This white cover closes the nose and middle of a pocket drone; 200,000 are needed a year, unpainted. With x toward the tail, y sideways and z up from the feet, it stands on four hull pillars with tops at z 29, at x -55, y ±7.4 and x -20, y ±5.4, each passing a 1.7 mm screw that reaches 3.6 mm further up, and its rear end, a tongue, lies over a 1 mm deep recess in the tail deck, whose floor in the middle is at z 40.7 at x 22 and z 39.3 at x 44. The deck offers two such screws at x 40, y ±7, z 35.5, which reach 3.8 mm further up. The cover meets the hull's nose wall at z 21.6, x -79.9, steadies two 7.6 mm arm journals at x -70.8, y ±19 between z 22.5 and 24.3, and holds the upper halves of two 10 x 4.8 mm lenses at y ±10.9, z 21.6, which must withstand a 30 N thumb; each has an 11 x 6.4 mm flange, 1 mm thick, inside the nose wall. Folded rotor hubs, up to z 35.4, swing in to x -8.3, y ±20.3; wiring rises to z 40 near x -12, and nothing may pass z 50.

The cover must be stiff, white right through and cheap, so it is moulded in ABS with a 1.2 mm wall. A crown curved to a radius of about 320 mm lengthwise and 96 mm across stiffens it, and its top at z 45.4 leaves about 4 mm over the wiring.

- **Flanks:** the lower edge rises from about z 33 at the nose to about 36.5 beside the folded hubs, which pass under it with about 1 mm to spare.
- **Nose:** only the end wall comes down to the seam. It carries two barrels with 8.0 mm bores, 0.2 mm a side over the arm journals.
- **Lenses:** two 1 mm ribs stand behind each flange and carry the thumb's push into the shell. A 0.5 mm lead-in lets them slide behind the flange as the cover is lowered.
- **Screws:** 3.8 mm bosses with 1.35 mm pilot holes stand on the pillars and on the deck.

Everything inside draws downward, and the skin has 2.5 degrees of draft, so the mould needs no slides.

The part in build123d (millimetres):

```python
"""Canopy."""

import math
from functools import cache
from build123d import *

WALL = 1.2
SKIN_DRAFT = 2.5
DRAFT = 1.0
RIB_DRAFT = 0.6
SIDES = (1, -1)
BODY_PILOT = 1.35
BODY_BOSS = 3.8
SEAM_Z = 21.6
BARREL_Z = 22.5
WELL_Z = 29.0
NOSE_X, NOSE_SWEEP, TAIL_X = -79.9, 3.7, 80.9
NOSE_HALF, END_R, END_WALL = 20.4, 100, 1.4
NOSE_CORNER_X = NOSE_X + NOSE_HALF * math.tan(math.radians(NOSE_SWEEP))
CANOPY_PLAN = [(NOSE_X, 0, END_R), (NOSE_CORNER_X, NOSE_HALF + 0.2, 3.5), (-73, 25.2, 7), (-53, 31.6, 130), (-21.5, 36.6, 3), (-9.5, 26.4, 3), (6, 23.7, 0), (54, 15.4, 7),
               (55.1, 6.5, 12), (53.9, 0, 18)]
DECK_PLAN = [(5.2, 0, 0), (5.2, 23.6, 0), (22, 33.9, 4), (78.6, 23.9, 8.5), (TAIL_X, 0, END_R)]
CROWN_X, CROWN_Z, CROWN_LENGTH_R, CROWN_WIDTH_R, CROWN_EDGE_R = -2, 45.4, 320, 96, 1.3
CANOPY_RIM = [(-90, 32), (-45, 35.2), (10, 36.8)]  # its lower edge in side view
TONGUE_GAP, TONGUE_SEAT = 0.6, 35.5  # the tongue lies over the deck's recess
TONGUE_SCREWS = [(40, side * 7) for side in SIDES]
DECK_ROWS = [(0, 41.5, 36.6), (22, 41.7, 33), (44, 40.3, 29.3), (64, 38.2, 25.9), (86, 35.6, 22.2)]
DECK_FALL = (1.5, 4.0)
RECESS_DEPTH = 1.0
BARREL_D, BARREL_BORE = 10.2, 8.0
CANOPY_SCREWS = [(x, side * y) for x, y in ((-55, 7.4), (-20, 5.4)) for side in SIDES]
FRONT_HINGE = (-70.8, 19.0, 99.0)
ARM_Z = 16.4
ROOT_R = 5.6
ROOT_PLAY = 0.25
NOSE_LENS = (10, 4.8)
NOSE_LENS_Y = 10.9
LENS_T = 2.2
LENS_FLANGE = (0.5, 0.8)
LENS_FLANGE_T = 1.0
LENS_PLAY = 0.1
NOSE_LENS_X = -77.6
LENS_RIB_Y, LENS_RIB_T, LENS_RIB_LENGTH, LENS_RIB_LEAD = 3.5, 1.0, 5, 0.5  # two ribs of the canopy back each nose lens


def lean(height, angle):
    return height * math.tan(math.radians(angle))


def outline(corners):
    """A face through corners (x, y, radius)."""
    with BuildSketch() as sketch:
        with BuildLine():
            Polyline(*[c[:2] for c in corners], close=True)
        make_face()
        for x, y, radius in (c for c in corners if len(c) > 2 and c[2]):
            fillet(sketch.vertices().sort_by_distance((x, y, 0))[0], radius)
    face = sketch.face()
    return face if face.normal_at().Z > 0 else -face


def plan(half, inset=0):
    """A face that is the same left and right, from the corners of its right half; inset moves its edge inward."""
    whole = [c for c in (*half, *[(x, -y, r) for x, y, r in reversed(half) if y]) if c[1] or c[2]]
    corners = []
    for before, (x, y, radius), after in zip(whole[-1:] + whole, whole, whole[1:] + whole):
        a, b = Vector(x - before[0], y - before[1]).normalized(), Vector(after[0] - x, after[1] - y).normalized()
        shift = Vector(a.Y + b.Y, -a.X - b.X) * (inset / (1 + a.dot(b)))
        corners.append((x + shift.X, y + shift.Y, radius and max(radius + math.copysign(1, a.cross(b).Z) * inset, 1.3)))
    return outline(corners)


def oblong(x0, x1, y0, y1, radius=0):
    return outline([(x, y, radius) for x, y in ((x0, y0), (x1, y0), (x1, y1), (x0, y1))])


def prism(face, z0, z1, angle=0, level=None):
    """The face drawn out from z0 to z1. It has its own size at level, and its walls lean in by angle as they rise."""
    with BuildPart() as solid:
        extrude(face.moved(Location((0, 0, z0))), z1 - z0, dir=(0, 0, 1))
        if angle:
            walls = [f for f in solid.faces() if abs(f.normal_at().Z) < 0.5]
            draft(walls, Plane.XY.offset(z0 if level is None else level), angle)
    return solid.part


def pillar(x, y, z0, z1, d, angle=0):
    """A round boss or hole of diameter d at z0 that narrows by angle toward z1."""
    plane = Plane((x, y, z0), x_dir=(1, 0, 0), z_dir=(0, 0, z1 - z0))
    height = abs(z1 - z0)
    return Solid.make_cone(d / 2, d / 2 - lean(height, angle), height, plane) if angle else Solid.make_cylinder(d / 2, height, plane)


def across(corners, half):
    """A side view (x, z) drawn out to y = +-half."""
    return Solid.extrude(Plane.XZ.offset(-half) * outline(corners), (0, -2 * half, 0))


def under(edge, half=45):
    """All that lies below a smooth edge in side view."""
    with BuildPart() as solid:
        with BuildSketch(Plane.XZ):
            with BuildLine():
                Spline(*edge)
                Polyline(edge[-1], (edge[-1][0], 15), (edge[0][0], 15), edge[0])
            make_face()
        extrude(amount=half, both=True)
    return solid.part


def hinge_place(hinge, side):
    x, y, angle = hinge
    return Location((x, side * y, ARM_Z), (0, 0, side * angle))


def arm_flank(hinge, x):
    """A point just clear of the outer flank of the open right arm, x from its hinge."""
    point = (hinge_place(hinge, 1) * Pos(x, -math.copysign(ROOT_R + ROOT_PLAY, hinge[0]))).position
    return point.X, point.Y


def nose_lens_place(side):
    return Location((NOSE_LENS_X, side * NOSE_LENS_Y, SEAM_Z), (0, 0, 180 - side * NOSE_SWEEP)) * Plane.YZ.location


def lens_seat(size, place):
    """The notch for a lens, and the slot for its flange."""
    with BuildPart() as seat:
        with BuildSketch():
            SlotOverall(*(s + 2 * LENS_PLAY for s in size))
        extrude(amount=2 * LENS_T)
        with BuildSketch(Plane.XY.offset(LENS_PLAY)):
            SlotOverall(*(s + 2 * (f + LENS_PLAY) for s, f in zip(size, LENS_FLANGE)))
        extrude(amount=-LENS_FLANGE_T - 2 * LENS_PLAY)
    return seat.part.moved(place)


def crown_height(x, y):
    return CROWN_Z - (x - CROWN_X) ** 2 / (2 * CROWN_LENGTH_R) - y ** 2 / (2 * CROWN_WIDTH_R)


def crown(drop=0):
    """All that lies below the canopy's crown, lowered by drop."""
    half = 42
    with BuildPart() as solid:
        for x in (-90, -50, -10, 30, 70):
            top, edge = crown_height(x, 0) - drop, crown_height(x, half) - drop
            with BuildSketch(Plane.YZ.offset(x)):
                with BuildLine():
                    Bezier((-half, edge), (0, 2 * top - edge), (half, edge))
                    Polyline((half, edge), (half, 10), (-half, 10), (-half, edge))
                make_face()
        loft()
    return solid.part


@cache
def deck_crown(drop=0):
    """All that lies below the deck's surface, lowered by drop."""
    reach = 1.2
    square, fourth = DECK_FALL[0] * reach ** 2, DECK_FALL[1] * reach ** 4
    falls = (square + fourth, -fourth, fourth - square / 3, -fourth, square + fourth)
    with BuildPart() as solid:
        for x, top, half in DECK_ROWS:
            points = [(half * reach * (k / 2 - 1), top - drop - fall) for k, fall in enumerate(falls)]
            with BuildSketch(Plane.YZ.offset(x)):
                with BuildLine():
                    Bezier(*points)
                    Polyline(points[-1], (points[-1][0], 10), (points[0][0], 10), points[0])
                make_face()
        loft()
    return solid.part


def piers(hinge, corner, heel, end_x):
    """The end wall of a shell with its two barrels, which stand over the arms' roots. The wall ends at corner, and the barrel's web meets its inside at heel."""
    x, y, _ = hinge
    way, r = math.copysign(1, x), BARREL_D / 2
    toward = math.atan2(corner[1] - y, corner[0] - x) + way * math.acos(r / math.dist(corner, (x, y)))
    touch = (x + r * math.cos(toward), y + r * math.sin(toward))
    beyond = (2 * corner[0] - touch[0], 2 * corner[1] - touch[1])
    inside = end_x - way * END_WALL
    half = [(inside, 0, END_R), (*heel, 0), (x, heel[1], 0), (*touch, 0), (*beyond, 0), (way * 90, 0, 0)]
    with BuildPart() as solid:
        add(prism(plan(half), SEAM_Z - 1, CROWN_Z, -DRAFT, BARREL_Z))
        add([pillar(x, side * y, SEAM_Z - 1, CROWN_Z, BARREL_D + 0.05, -DRAFT) for side in SIDES])
        add([pillar(x, side * y, SEAM_Z - 2, CROWN_Z + 1, BARREL_BORE + 0.1, DRAFT) for side in SIDES], mode=Mode.SUBTRACT)
        # room for the arm beneath the barrel
        clear = [arm_flank(hinge, -7), arm_flank(hinge, 15), (x - way * 10, 35), (x - way * 10, 11)]
        add([prism(outline([(u, side * v) for u, v in clear]), SEAM_Z - 2, BARREL_Z) for side in SIDES], mode=Mode.SUBTRACT)
    return solid.part


def lens_ribs(side):
    """Ribs on the nose wall that take a push on the lens. The outer one runs into the barrel, over the arm; each has a lead-in for the flange."""
    back, half = LENS_FLANGE_T + LENS_PLAY, LENS_RIB_T / 2
    with BuildPart() as ribs:
        for y, foot in ((-side * LENS_RIB_Y, SEAM_Z), (side * LENS_RIB_Y, BARREL_Z)):
            add(prism(oblong(-END_WALL / 2, LENS_RIB_LENGTH, y - half, y + half), foot, CROWN_Z, -RIB_DRAFT))
            lead_in = [(back + LENS_RIB_LEAD, foot), (back, foot + LENS_RIB_LEAD), (0, foot + LENS_RIB_LEAD), (0, foot)]
            add(across(lead_in, LENS_RIB_T).moved(Pos(0, y)), mode=Mode.SUBTRACT)
    return ribs.part.moved(Location((NOSE_LENS_X, side * NOSE_LENS_Y, 0), (0, 0, -side * NOSE_SWEEP)))


def body_bosses(places):
    return [pillar(x, y, WELL_Z, CROWN_Z + 1, BODY_BOSS, -RIB_DRAFT) for x, y in places]


@cache
def canopy_skin():
    with BuildPart() as skin:
        add(prism(plan(CANOPY_PLAN), SEAM_Z, CROWN_Z + 1, SKIN_DRAFT))
        add(crown(), mode=Mode.INTERSECT)
        fillet(max(skin.faces().filter_by(GeomType.BSPLINE), key=lambda f: f.area).edges(), CROWN_EDGE_R)
    return skin.part


@cache
def canopy_room():
    """All that is taken out from under the canopy's skin."""
    deck_from = DECK_PLAN[0][0] + 0.6
    with BuildPart() as room:
        add(prism(plan(CANOPY_PLAN, WALL), SEAM_Z - 0.5, CROWN_Z + 1, SKIN_DRAFT, SEAM_Z))
        add(crown(WALL), mode=Mode.INTERSECT)
        add(under(CANOPY_RIM))
        add(deck_crown(RECESS_DEPTH - TONGUE_GAP) & prism(oblong(deck_from - 0.2, 70, -28, 28), 14, CROWN_Z, DRAFT, 38))
        add(piers(FRONT_HINGE, (NOSE_CORNER_X, NOSE_HALF), (-77.4, 16.8), NOSE_X), mode=Mode.SUBTRACT)
        add([lens_ribs(side) for side in SIDES], mode=Mode.SUBTRACT)
        add(body_bosses(CANOPY_SCREWS), mode=Mode.SUBTRACT)
        add([pillar(x, y, TONGUE_SEAT, CROWN_Z + 1, BODY_BOSS, -RIB_DRAFT) for x, y in TONGUE_SCREWS], mode=Mode.SUBTRACT)
        for places, bottom in ((CANOPY_SCREWS, WELL_Z), (TONGUE_SCREWS, TONGUE_SEAT)):
            add([pillar(x, y, bottom, crown_height(x, y) - WALL - 0.2, BODY_PILOT, RIB_DRAFT) for x, y in places])
        add([lens_seat(NOSE_LENS, nose_lens_place(side)) for side in SIDES])
    return room.part


@cache
def make_canopy():
    with BuildPart() as canopy:
        add(canopy_skin())
        add(canopy_room(), mode=Mode.SUBTRACT)
    return canopy.part


result = make_canopy()
```
